Where a drone's arm folds, two motor leads pass close by the hinge pin. Guide them as the arm swings through 133°, so that they never kink.

Datum: the pin's axis at mid-height, y toward the side where the leads run. The pin is 8 mm across. Round it is a window in the cast arm root, 23.1 mm high at y = −14 and 24.0 at y = 14, tapering evenly between. The nearest wall is 15.5 mm from the axis, on the side away from the leads. The leads are 5.5 mm thick, at 4.9 mm above and below mid-height, and may not bend tighter than three diameters to their middle. The part stays with the arm. Dust gets in, and the leads rub at every fold. 12,000 a year.

Three diameters are 16.5 mm to the lead's middle, so the surface needs a radius of at least 16.5 − 2.75 = 13.75 mm. I make a drum of 14 mm radius, which still clears the wall by 1.5 mm.

PA6 is tough and slides well against the leads' jackets. A solid drum would sink as it cools, so it has a 1.5 mm rim and a 13 mm boss round the pin, joined by a 2 mm web at mid-height. The injection mould parts at that web, and rim, boss and hole all have draft toward both ends. At the leads' height the rim has lost only 0.1 mm of radius.

The hole is 8.6 mm at its narrowest, so the pin never touches it. Top and bottom follow the window's taper with 0.1 mm left for glue. The drum is bonded there and turns with the arm.

The model, in CadQuery:

```python
"""Lead guide."""

import math
import cadquery as cq

DRAFT = 1
BOND_GAP = 0.1
LINER_T = 1.5
PIN_D = 8
WING_Y = 47
WINDOW_H = 25.2
DRUM_R = 14
GUARD_T = 2


def tan(degrees):
    return math.tan(math.radians(degrees))


def cable_window(inset=0.0):
    """The window in the arm root, round the drum: its floor and roof draw apart toward +y."""
    y0, y1 = -DRUM_R - 1, DRUM_R + 1
    h0, h1 = (WINDOW_H / 2 + (y - WING_Y) * tan(DRAFT) - inset for y in (y0, y1))
    return (
        cq.Workplane("YZ")
        .polyline([(y0, -h0), (y1, -h1), (y1, h1), (y0, h0)])
        .close()
        .extrude(DRUM_R + 1, both=True)
    )


def make_lead_guide():
    """A drum round the hinge pin, bonded into the arm root's window: the leads wind onto it as the arm folds."""
    half = WINDOW_H / 2
    web = GUARD_T / 2
    bore_r = (PIN_D + 0.6) / 2
    hub_r = (PIN_D + 5) / 2
    liner_r = DRUM_R - LINER_T
    guide = (
        cq.Workplane("XZ")
        .polyline([
            (bore_r, 0),
            (DRUM_R, 0),
            (DRUM_R - half * tan(DRAFT), half),
            (liner_r, half),
            (liner_r - (half - web) * tan(DRAFT), web),
            (hub_r - web * tan(DRAFT), web),
            (hub_r - half * tan(DRAFT), half),
            (bore_r + half * tan(DRAFT), half),
        ])
        .close()
        .revolve(360, (0, 0, 0), (0, 1, 0))
        .mirror("XY", union=True)
    )
    return guide.intersect(cable_window(BOND_GAP))


result = make_lead_guide()
```
